This slide closes the top of a plier stapler's magazine and opens it for loading. Positions are from the main pivot, forward and up.
- It runs between walls 9.7 apart, its underside 4.6 up.
- Front lips, 5.2 apart, start 144.6 forward at 6.2 up and rise rearward at 15 degrees; its front end must be trapped under them. Rear lips, 7.2 apart, lie 6.35 up; the ends of the walls that carry them, 1.5 behind the pivot, are the stop when shut.
- The blade's rear face passes 146.5 forward and needs guiding from behind.
- The pusher's lug, 3 wide and 0.5 thick, has its front face 139 forward and reaches 5.8 up. Opening must draw it back 110.5.
- A leaf spring's nib, rounded to a radius of 4, with a 32 degree front flank, presses down with about 21 N, 21 forward. It should hold the slide shut and draw it home.
- A plastic finger grip is moulded on, hanging down behind the pivot.
- 200,000 a year.

The slide is a strip that is rubbed at its front edge by the blade and on top by the spring, so I want it hard. But it also needs an embossed bump, which hard strip would not take. So it is 1.5 mm C45, formed soft in a progressive die, then hardened to 44 HRC and blackened.

It is 9.4 mm wide and tapers to 7.4 at the front, to find its way under the lips. The front edge stops 0.25 mm behind the blade. A slot 3.6 mm wide and 111.6 long lets the lug travel as staples are used; its front end catches the lug on opening.

The bump, 0.9 mm high with 45 degree sides, stands just ahead of the nib, whose flank pushes it forward. It is only 1.4 mm from the slot's end, which is tight.

Ears 11.3 mm wide meet the ends of the walls that carry the rear lips. Behind them the strip bends down at 6 mm radius into a tail, with a 2.5 mm hole that keys the plastic.

The part in CadQuery (millimetres):

```python
"""Cover, shut. The origin is the main pivot; x runs rearward, so forward is -x, and z is up."""

from math import atan2, cos, radians, sin, tan
import cadquery as cq

COVER_Z = 4.6
NOSE = -147
STOP_X = 1.5
PUSHER_T = 0.5
PUSHER_LUG_X = NOSE + 8
FEED = 110.5
COVER_T, COVER_R, COVER_W, COVER_FRONT, COVER_TIP_W, COVER_TIP_L = 1.5, 6, 9.4, NOSE + 0.75, 7.4, 3
COVER_TOP, COVER_SLACK = COVER_Z + COVER_T, 0.5
COVER_SLOT_W, COVER_SLOT_R, COVER_SLOT = 3.6, 0.3, (PUSHER_LUG_X - COVER_SLACK, PUSHER_LUG_X + FEED + PUSHER_T + 0.1)
EAR_W, EAR_L, EAR_R = 11.3, 3, 0.4
COVER_PLAN = [(COVER_FRONT, COVER_TIP_W / 2), (COVER_FRONT + COVER_TIP_L, COVER_W / 2), (STOP_X, COVER_W / 2),
              (STOP_X, EAR_W / 2), (STOP_X + EAR_L, EAR_W / 2), (STOP_X + EAR_L, COVER_W / 2)]
BUMP_L, BUMP_W, BUMP_H, BUMP_R = 2, 3, 0.9, 0.5  # the leaf's nib drops behind it and draws the cover home
TAIL_X, TAIL_R, KEY_Z, KEY_D = 11.75, 1, -5.5, 2.5  # the tab is moulded round the tail and through its hole
TAIL_BEND_Z, TAIL_END = -11.8, (8.1, -19)
TAIL_LEAN = atan2(TAIL_X - TAIL_END[0], TAIL_BEND_Z - TAIL_END[1])
TAB_REAR = 14
LEAF_T = 0.8
LEAF_R = 3.2
LEAF_SLOPES = 6, 32, 7.5  # degrees, along the leaf spring; the middle one is its nib's front flank
NIB_X = -21
FLANK = radians(LEAF_SLOPES[1])
BUMP_X = NIB_X - (LEAF_R + LEAF_T) * tan(FLANK / 2) - BUMP_H / tan(FLANK) - BUMP_L / 2


def both_sides(half):
    """The corners of a whole plan, from those on one side of the x axis."""
    return [(x, -y) for x, y in half] + half[::-1]


def sheet_side(d):
    """The corners (x, z) of the sheet's side at d outward from its middle line."""
    return [
        (COVER_FRONT, COVER_Z + COVER_T / 2 + d),
        (TAIL_X + d, COVER_Z + COVER_T / 2 + d),
        (TAIL_X + d, TAIL_BEND_Z - d * tan(TAIL_LEAN / 2)),
        (TAIL_END[0] + d * cos(TAIL_LEAN), TAIL_END[1] - d * sin(TAIL_LEAN)),
    ]


def bends(side):
    """Selects the two bend edges on one side of the sheet."""
    (x1, z1), (x2, z2) = side[1:3]
    return cq.selectors.NearestToPointSelector((x1, 0, z1)) + cq.selectors.NearestToPointSelector((x2, 0, z2))


outside, inside = sheet_side(COVER_T / 2), sheet_side(-COVER_T / 2)
sheet = (
    cq.Workplane("XZ", origin=(0, EAR_W / 2, 0))
    .polyline(outside + inside[::-1])
    .close()
    .extrude(EAR_W)
    .edges(bends(inside))
    .fillet(COVER_R)
    .edges(bends(outside))
    .fillet(COVER_R + COVER_T)
)

plan = (
    cq.Workplane("XY", origin=(0, 0, -25))
    .polyline(both_sides([*COVER_PLAN, (TAB_REAR, COVER_W / 2)]))
    .close()
    .extrude(50)
    .edges("|Z and (>Y or <Y)")
    .fillet(EAR_R)
)
slot = (
    cq.Workplane("XY", origin=(sum(COVER_SLOT) / 2, 0, -25))
    .rect(COVER_SLOT[1] - COVER_SLOT[0], COVER_SLOT_W)
    .extrude(50)
    .edges("|Z")
    .fillet(COVER_SLOT_R)
)
cover = sheet.intersect(plan).cut(slot)
cover = cover.faces("<Z").edges("not |Y").fillet(TAIL_R)

key_hole = cq.Workplane("YZ", origin=(TAIL_X - COVER_T, 0, KEY_Z)).circle(KEY_D / 2).extrude(2 * COVER_T)
cover = cover.cut(key_hole)

# the embossed bump
bump_base = (
    cq.Sketch()
    .rect(BUMP_L + 2 * BUMP_H, BUMP_W + 2 * BUMP_H)
    .vertices()
    .fillet(BUMP_R + BUMP_H)
    .reset()
)
bump = cq.Workplane("XY").placeSketch(bump_base).extrude(BUMP_H, taper=45)
cover = cover.union(bump.translate((BUMP_X, 0, COVER_TOP))).cut(bump.translate((BUMP_X, 0, COVER_Z)))

result = cover
```
